A robot's forearm is open on top, behind its middle, so that a motor can be fitted; this part closes it. The seam is a plane that climbs forward at 11°. Measured in that plane from a point 87 mm straight above the elbow axis, M3 threads lie at 0 mm (±39 across), 84 mm (±40) and 150 mm (±40). The seam ends at a step 168 mm ahead. The forearm is eight-sided and about 91 mm wide at the seam. Its roof stands about 12 mm above the seam at the step, and has to run on level to the rear. The motor, 40 mm wide, rises 12 mm above the seam from 98 mm on, and less farther forward. Indoor use, hand loads, 1,500 a year.

The roof runs level while the seam climbs, so the part becomes a wedge: about 12 mm high at the front and over 40 mm above the elbow axis. It carries on the forearm's eight-sided skin, so the edges line up across the seam.

It is moulded in PC-ABS with a 2.5 mm wall. The mould opens square to the seam, not to the roof. The rim is then flat in the tool, and both flanks lean in toward the roof and release.

The front edge stops 0.5 mm short of the step, which takes up the spread of the casting and the moulding. Inside, the motor has over 10 mm of air between it and the roof. The front wall crosses over the motor too, and its rim clears it by only about 1.4 mm. Six screws sit in pockets open to the sides, each on 3 mm of plastic. The inner corners are rounded, to keep the plastic from cracking there when the cover is knocked.

The part in CadQuery (millimetres):

```python
"""Elbow cover. The origin is on the elbow axis, 87 below the point that the seam is measured from; x runs forward and z up."""

import math
import cadquery as cq

WALL = 2.5  # moulded covers
SEAT = 3  # under a cover screw
CLEAR = {2.5: 2.9, 3: 3.4, 4: 4.5, 5: 5.5, 6: 6.6, 8: 9, 12: 13.5}


def polar(r, angle, about=(0, 0)):
    return about[0] + r * math.cos(math.radians(angle)), about[1] + r * math.sin(math.radians(angle))


ELBOW_ROWS = [  # x, half width; bottom and its half width; lower and upper crease; top and its half width
    (-80, 47, -30, 39, 18, 116, 128, 38), (-18, 47, -40, 39, 18, 116, 130, 38), (44, 47, -44, 39, 17, 113, 132, 38), (106, 48, -38, 40, 16, 109, 133, 39),
    (168, 50, -29, 42, 13, 103, 130, 41), (230, 53, -19, 46, 10, 90, 118, 45), (292, 55, -14, 49, 6, 78, 101, 49)]
HOOD_Z, HOOD_SLOPE, HOOD_END = 87, 11, 168
HOOD_SCREWS = [(u, way * v, way * 90) for u, v in ((0, 39), (84, 40), (150, 40)) for way in (1, -1)]


def slanted(x, z, angle):
    """The plane through x, z that looks up, tipped forward by the angle."""
    c, s = polar(1, angle)
    return cq.Plane(origin=(x, 0, z), xDir=(c, 0, -s), normal=(s, 0, c))


def inset(rounds, by):
    return [(u, v, r - by) for u, v, r in rounds]


def filleted(corners, by=0):
    """The rounds of a polygon whose corners (u, v, radius) run anticlockwise, with its sides moved in."""
    rounds = []
    for a, b, c in zip(corners[-1:] + corners[:-1], corners, corners[1:] + corners[:1]):
        p, q = (cq.Vector(m[1] - n[1], n[0] - m[0]).normalized() for m, n in ((a, b), (b, c)))
        r = math.copysign(b[2], p.cross(q).z)
        centre = cq.Vector(*b[:2]) + (p + q) * ((r + by) / (1 + p.dot(q)))
        rounds.append((centre.x, centre.y, r))
    return rounds


def rect(u0, u1, v0, v1, r):
    return [(u1 - r, v1 - r, r), (u0 + r, v1 - r, r), (u0 + r, v0 + r, r), (u1 - r, v0 + r, r)]


def outline(plane, rounds, h=0):
    """Arcs and tangents, anticlockwise round circles (u, v, radius). A hollow bend has a negative radius."""
    pairs = list(zip(rounds, rounds[1:] + rounds[:1]))
    ways = [math.degrees(math.atan2(b[1] - a[1], b[0] - a[0]) - math.acos((a[2] - b[2]) / math.dist(a[:2], b[:2]))) for a, b in pairs]
    path = cq.Workplane(plane).workplane(offset=h).moveTo(*polar(rounds[0][2], ways[-1], rounds[0]))
    for (a, b), start, end in zip(pairs, ways[-1:] + ways[:-1], ways):
        turn = (end - start) % 360 if a[2] > 0 else -((start - end) % 360)
        path = (
            path.threePointArc(polar(a[2], start + turn / 2, a), polar(a[2], start + turn, a))
            .lineTo(*polar(b[2], end, b))
        )
    return path.wire().val()


def lofted(plane, levels, smooth=False):
    return cq.Solid.makeLoft([outline(plane, rounds, h) for h, rounds in levels], not smooth)


def scallops(plane, screws, grown=0, h0=SEAT, h1=45):
    """The pockets, open to the edge, that the heads of a cover's screws lie in."""
    spread = (h1 - h0) * math.tan(math.radians(2.5))
    pockets = []
    for u, v, way in screws:
        rounds = inset([(u, v, 3.6), (*polar(16, way, (u, v)), 5)], -grown)
        pockets.append(lofted(plane, [(h0, rounds), (h1, inset(rounds, -spread))]))
    return cq.Workplane().newObject(pockets)


def ridges(solid, plane, h):
    """The sharp edges that lie wholly above that height."""
    faces = [(f, f.Edges()) for f in solid.faces().vals()]

    def sharp(edge):
        middle = edge.positionAt(0.5)
        normals = [f.normalAt(middle) for f, edges in faces if any(edge.isSame(e) for e in edges)]
        return math.degrees(normals[0].getAngle(normals[-1])) > 20

    def above(edge):
        return all(plane.toLocalCoords(edge.positionAt(t)).z > h for t in (0, 0.5, 1))

    return solid.edges().filter(lambda e: above(e) and sharp(e))


def eased(room, plane, h=0, r=WALL / 2):
    """A moulding's inside, with its corners rounded."""
    return ridges(room.solids(), plane, h).fillet(r)


HOOD = slanted(0, HOOD_Z, -HOOD_SLOPE)


def forearm_skin(wall=0):
    """The eight-sided body from behind the elbow to the roll seam, slightly crowned above and below."""
    def section(half, bottom, foot, low, high, top, head):
        flank = [(foot, bottom, 6), (half, low, 30), (half - 2, high, 10), (head, top, 6)]
        return filleted([(0, bottom - 1.2, 300), *flank, (0, top + 1.2, 300), *[(-y, z, r) for y, z, r in flank[::-1]]], wall)
    back = [(-20, -70, 5), (320, -70, 5), (320, 160, 5), (30, 160, 5), (-58, 118, 20), (-66, 20, 40)]
    skin = cq.Workplane(obj=lofted("YZ", [(x, section(*row)) for x, *row in ELBOW_ROWS], smooth=True))
    return skin.intersect(lofted("XZ", [(y, filleted(back, wall + by)) for y, by in ((-60, 16), (-36, 1), (0, 0), (36, 1), (60, 16))]))


def hood_room(h, end):
    """All that lies over the seam of the elbow's cover."""
    return lofted(HOOD, [(h, rect(-120, end, -90, 90, 9)), (70, rect(-120, end - 3, -90, 90, 9))])


# the inside, which leaves a wall round the pockets
room = eased(forearm_skin(WALL).intersect(hood_room(-1, HOOD_END - 0.5 - WALL)), HOOD)
room = eased(room.cut(scallops(HOOD, HOOD_SCREWS, WALL - 0.5, -2), clean=False), HOOD)

holes = (
    cq.Workplane(HOOD)
    .workplane(offset=-1)
    .pushPoints([p[:2] for p in HOOD_SCREWS])
    .circle(CLEAR[3] / 2)
    .extrude(SEAT + 1)
)

outside = (
    forearm_skin()
    .intersect(hood_room(0, HOOD_END - 0.5))
    .cut(scallops(HOOD, HOOD_SCREWS), clean=False)
)
cover = outside.cut(room).cut(holes)

result = cover
```
